This part encloses a suction impeller and carries its motor. Datum: the plate it stands on, z 0, at the fan's axis.

The plate has a centring rim, 70.24 across and 1.2 high, and takes 2.9 screws at (±35.5, ±23). The impeller is 64 across and turns at 23,000 rpm. Its back lies at z 8.1, and at 5.7 within radius 13.5.

The motor, 35 x 14 mm, 48 W, stands above with its shaft down: pilot 9, two M3 threads 19 apart along x, leads toward -y, outside turning. A guard disc, 53 across, goes over it on 2.2 screws at radius 21.5, 60 and 240 degrees.

Air leaves toward ±x. Some must cool two motor cans, 28 across, 67 away at 49 and 229 degrees. Loose wires lie over both x sides and must stay there. Stay below z 30. 50,000 a year.

At 23,000 rpm any unbalance shakes this part 383 times a second, and the motor warms it. Glass-filled PA6, injection moulded, stays stiff there.

The bell is 70.4 mm across at its foot and slips over the plate's rim with 0.08 mm of play a side, which centres the impeller. Its ceiling at z 9.2 clears the impeller's back by 1.1 mm. The motor's screw heads hang into the impeller's dip.

Two mouths, 34 mm wide at the foot, face ±x. Two of 12 mm at 52 and 232 degrees blow on the motor cans. All are open at the bottom, so the core forms them.

On the 2 mm top a sleeve, 37.4 inside and 15.5 high, surrounds the motor and holds the guard 1.5 mm above it. Six ribs brace the sleeve, and the guard's bosses stand on two of them. A 9 mm gap lets the leads out. Two fences, 6.5 high, keep the wires on top. Four ears take the screws.

The part in CadQuery (millimetres):

```python
"""Fan hood. The plate it stands on, z 0 in the brief, is at z 45 here."""

import math
import cadquery as cq

DRAFT = 1.0
RIB_DRAFT = 0.6
PIN_DRAFT = 0.55
PLATE = 2.0
RIB = 1.5
CLEAR_D = 3.3
SMALL_BOSS_D = 4.6
SMALL_PILOT_D = 1.7
DUCT_TOP_Z = 42
COVER_Z = DUCT_TOP_Z + 1
COVER_TOP_Z = COVER_Z + PLATE
HOOD_SCREW = (35.5, 23)
HOOD_SCREWS = [(sx * HOOD_SCREW[0], sy * HOOD_SCREW[1]) for sx in (1, -1) for sy in (1, -1)]
HOOD_R = 35.2
HOOD_Z = 54.2
HOOD_MOUTH = 34
COOLING_W, COOLING_ANGLE, FENCE_L, FENCE_H = 12, 52, 12, 6.5
FAN_MOTOR_Z = HOOD_Z + PLATE
FAN_MOTOR_HOLES = 19
FAN_PILOT_D = 9
SLEEVE_D, SLEEVE_H, SLEEVE_RIBS, SLEEVE_RIB_R, SLEEVE_RIB_H = 37.4, 15.5, 6, 25, 9
GUARD_Z = FAN_MOTOR_Z + SLEEVE_H
GUARD_SCREW_R = 21.5


def tan(degrees):
    return math.tan(math.radians(degrees))


def polar(r, degrees):
    return r * math.cos(math.radians(degrees)), r * math.sin(math.radians(degrees))


def both_ends(spots):
    return [(s * x, s * y) for s in (1, -1) for x, y in spots]


def peg(spots, d, z0, z1, draft=RIB_DRAFT):
    """Round bosses or holes, d across at z0, that narrow by their draft toward z1."""
    height = abs(z1 - z0)
    cone = cq.Solid.makeCone(
        d / 2,
        d / 2 - height * tan(draft),
        height,
        cq.Vector(0, 0, z0),
        cq.Vector(0, 0, 1 if z1 > z0 else -1),
    )
    return cq.Workplane("XY").pushPoints(spots).eachpoint(lambda loc: cone.moved(loc))


def oblong(length, width, rounded=False):
    if rounded:
        return cq.Sketch().slot(abs(length - width), min(length, width), 90 if width > length else 0)
    return cq.Sketch().rect(length, width)


def bar(at, length, width, z0, z1, draft=RIB_DRAFT, rounded=False, turn=0.0):
    """A rib, block or pocket, length x width at z0, that narrows by its draft toward z1."""
    lean = abs(z1 - z0) * tan(draft)
    start = oblong(length, width, rounded)
    end = oblong(length - 2 * lean, width - 2 * lean, rounded)
    return (
        cq.Workplane("XY")
        .placeSketch(start, end.moved(cq.Location(cq.Vector(0, 0, z1 - z0))))
        .loft(ruled=True)
        .rotate((0, 0, 0), (0, 0, 1), turn)
        .translate((at[0], at[1], z0))
    )


FAN_MOTOR_SCREWS = [(s * FAN_MOTOR_HOLES / 2, 0) for s in (1, -1)]
GUARD_SCREWS = both_ends([polar(GUARD_SCREW_R, 360 / SLEEVE_RIBS)])

outer = HOOD_R + 1.9
hood = peg([(0, 0)], 2 * outer, COVER_TOP_Z, FAN_MOTOR_Z, DRAFT).faces(">Z").edges().fillet(2)
for x, y in HOOD_SCREWS:
    hood = hood.union(
        bar(
            (x * 0.85, y * 0.85),
            0.3 * math.hypot(x, y) + 7.5,
            7.5,
            COVER_TOP_Z,
            COVER_TOP_Z + PLATE,
            draft=0,
            rounded=True,
            turn=math.degrees(math.atan2(y, x)),
        )
    )
hood = hood.cut(peg([(0, 0)], 2 * HOOD_R, COVER_TOP_Z, HOOD_Z, DRAFT))

# Two mouths toward +x and -x, and two that blow on the motor cans
for width, turn in ((HOOD_MOUTH, 0), (COOLING_W, COOLING_ANGLE)):
    hood = hood.cut(bar((0, 0), 2 * outer + 4, width, COVER_TOP_Z, HOOD_Z - 1, draft=3, turn=turn))

for s in (1, -1):  # fences keep the loose wires on top of the hood
    hood = hood.union(
        bar((s * (HOOD_R - 1.5), 0), RIB, FENCE_L, FAN_MOTOR_Z, FAN_MOTOR_Z + FENCE_H, rounded=True)
    )

# ribbed sleeve round the motor, with a gap for its leads
hood = hood.union(peg([(0, 0)], SLEEVE_D + 3.4, FAN_MOTOR_Z, GUARD_Z))
hood = hood.union(peg(GUARD_SCREWS, SMALL_BOSS_D, GUARD_Z, FAN_MOTOR_Z, -RIB_DRAFT))
rib_foot = (SLEEVE_D / 2 + SLEEVE_RIB_R) / 2
rib = (
    cq.Workplane("XY", origin=(rib_foot, 0, FAN_MOTOR_Z))
    .rect(SLEEVE_RIB_R - SLEEVE_D / 2, RIB)
    .workplane(offset=SLEEVE_RIB_H)
    .center(SLEEVE_D / 2 + 1.2 - rib_foot, 0)
    .rect(2.4, RIB - 0.3)
    .loft(ruled=True)
)
for k in range(SLEEVE_RIBS):
    hood = hood.union(rib.rotate((0, 0, 0), (0, 0, 1), 360 * k / SLEEVE_RIBS))
hood = hood.cut(peg([(0, 0)], SLEEVE_D, FAN_MOTOR_Z, GUARD_Z, -RIB_DRAFT))

# Cored holes for thread-forming screws
hood = hood.cut(peg(GUARD_SCREWS, SMALL_PILOT_D + 0.2, GUARD_Z, GUARD_Z - 7, PIN_DRAFT))
hood = hood.cut(bar((0, -SLEEVE_D / 2), 9, 8, FAN_MOTOR_Z, GUARD_Z, -DRAFT))

motor_plate = cq.Workplane("XY", origin=(0, 0, HOOD_Z))
hood = hood.cut(motor_plate.circle((FAN_PILOT_D + 0.1) / 2).extrude(PLATE))
hood = hood.cut(
    cq.Workplane("XY", origin=(0, 0, HOOD_Z)).pushPoints(FAN_MOTOR_SCREWS).circle(3.2 / 2).extrude(PLATE)
)
hood = hood.cut(
    cq.Workplane("XY", origin=(0, 0, COVER_TOP_Z)).pushPoints(HOOD_SCREWS).circle(CLEAR_D / 2).extrude(PLATE)
)

result = hood
```
